A 200 W servo motor must be held square and central behind the strain-wave gear of a robot's elbow, where its heat has to pass into the housing and the gear's grease must stay in. From the back of the gear's toothed ring, 70 mm across and 7.5 mm thick, the motor's flange and the housing's shoulder both lie at 14.7 mm; the motor has a 50 mm pilot, 3 mm high, and four M4 screws on a 70 mm circle, sixteen M3 screws on a 62 mm circle clamp the toothed ring from the motor's side, and eight M4 screws on an 83 mm circle pass through to the housing, whose bore is 95 mm. The 48.4 mm wave generator must come out with the motor, the piece in front ends 3.5 mm ahead of zero, and the yearly number is 300. Measured round the axis from the middle of one side of the motor's square flange, the first motor screw lies at 45°, the first M3 screw at 11.25° and the first housing screw at 22.5°; each set is evenly spaced.

Everything rests on one axis, so the part is turned from 6061-T6, which also carries the motor's heat, and is then drilled.

- A 70 mm recess, 3 mm deep, centres it on the toothed ring. The outside is only 94.7 mm, so the housing's bore does not centre it a second time.
- The 50 mm bore takes the motor's pilot and lets the 48.4 mm wave generator through. The motor comes out while the gear stays put.
- At the bore's mouth a step, 54 mm across and 1.2 mm deep, holds an O-ring of 1.5 mm cord against the flange and keeps the grease in there. Both faces of the toothed ring get liquid sealant, or grease would creep along them to the M3 holes and the gap in front.
- Heads of the sixteen M3 screws are sunk 5 mm, so the motor seats flat over them.
- The motor's M4 threads are 7.5 mm deep and lie midway between M3 screws, with about 2.6 mm of metal to each counterbore.

CAD program (FreeCAD, mm):

```python
"""Adapter for the motor of J3, the elbow's axis. The back of the toothed ring lies at z = -37.7, and the motor is toward +Z, with its flange at z = -23."""

import math

import FreeCAD as App
import Part
from FreeCAD import Vector

MOTOR_200 = dict(pilot=50, bolts=70, screws=4, reach=30)  # J3, 0.64 N m
CUP_20 = dict(od=70, width=7.5, bolts=62, screws=16, start=11.25, depth=21.3, dip=7.8)  # J3; by friction the toothed ring holds 240 N m and the flexspline's boss 100, its three dowels 105 more, against 147 in an emergency stop
CROSS_35 = dict(od=95, outer_bolts=83)
CUP_BOSS = -66.5
PITCH = {2.5: 0.45, 3: 0.5, 4: 0.7, 5: 0.8, 6: 1, 8: 1.25, 10: 1.5}
CLEAR = {2.5: 2.9, 3: 3.4, 4: 4.5, 5: 5.5, 6: 6.6, 8: 9, 10: 11}


def polar(r, angle):
    return r * math.cos(math.radians(angle)), r * math.sin(math.radians(angle))


def ring(d, count, start=0):
    """Points on a bolt circle."""
    return [polar(d / 2, start + 360 * k / count) for k in range(count)]


def spun(profile):
    """A solid of revolution about Z, from points in the XZ plane."""
    face = Part.Face(Part.makePolygon(profile + profile[:1]))
    return face.revolve(Vector(0, 0, 0), Vector(0, 0, 1), 360)


def turned(steps, bores, lead):
    """The profile of a turned piece from (diameter, from, to) outside and inside, rising in z; each outer corner has a lead-in."""
    outside = [Vector(d / 2, 0, z) for d, *ends in steps for z in ends]
    inside = [Vector(d / 2, 0, z) for d, *ends in bores for z in ends]
    points = outside + inside[::-1]
    profile = []
    for before, here, after in zip(points[-1:] + points[:-1], points, points[1:] + points[:1]):
        a, b = here - before, after - here
        if a.cross(b).y < 0:
            size = min(lead, a.Length / 2.5, b.Length / 2.5)
            profile += [here - a * (size / a.Length), here + b * (size / b.Length)]
        else:
            profile.append(here)
    return profile


def bored(z, spots, d, depth):
    """Cylinders that go down from z."""
    return [Part.makeCylinder(d / 2, depth, Vector(x, y, z), Vector(0, 0, -1)) for x, y in spots]


def drilled(z, spots, d, depth, sink=None):
    solids = bored(z, spots, d, depth)
    if sink:
        solids += bored(z, spots, *sink)
    return solids


def tapped(z, spots, d, depth):
    pitch = PITCH[d]
    return bored(z, spots, d, depth) + bored(z, spots, d - pitch, depth + 2.5 * pitch)


SPLINE_3 = CUP_BOSS + CUP_20["depth"]
MOTOR_3 = SPLINE_3 - CUP_20["dip"] + MOTOR_200["reach"]  # where the motor's flange lies
J3_CASE_END = SPLINE_3 + 4  # case and adapter both centre on the circular spline, and clamp it between them


def adapter_bores(pilot, low, high):
    """The motor's pilot bore, with a step at its mouth for an O-ring of 1.5 mm cord."""
    return [(pilot, low, high - 1.2), (pilot + 4, high - 1.2, high)]


J3_ADAPTER_FACE, SPLINE_3_BACK = J3_CASE_END + 0.5, SPLINE_3 + CUP_20["width"]
J3_ADAPTER = turned(
    [(CROSS_35["od"] - 0.3, J3_ADAPTER_FACE, MOTOR_3)],
    [(CUP_20["od"], J3_ADAPTER_FACE, SPLINE_3_BACK), *adapter_bores(MOTOR_200["pilot"], SPLINE_3_BACK, MOTOR_3)],
    0.3,
)
J3_ADAPTER_HOLES = {
    "bearing screws": drilled(MOTOR_3, ring(CROSS_35["outer_bolts"], 8, 22.5), CLEAR[4], MOTOR_3 - J3_ADAPTER_FACE + 1),
    "spline screws": drilled(MOTOR_3, ring(CUP_20["bolts"], CUP_20["screws"], CUP_20["start"]), CLEAR[3], MOTOR_3 - SPLINE_3_BACK + 1, (6, 5)),
    "motor screws": tapped(MOTOR_3, ring(MOTOR_200["bolts"], MOTOR_200["screws"], 45), 4, 7.5),
}

piece = spun(J3_ADAPTER)
holes = [solid for solids in J3_ADAPTER_HOLES.values() for solid in solids]

result = piece.cut(holes).removeSplitter()
Part.show(result)
```
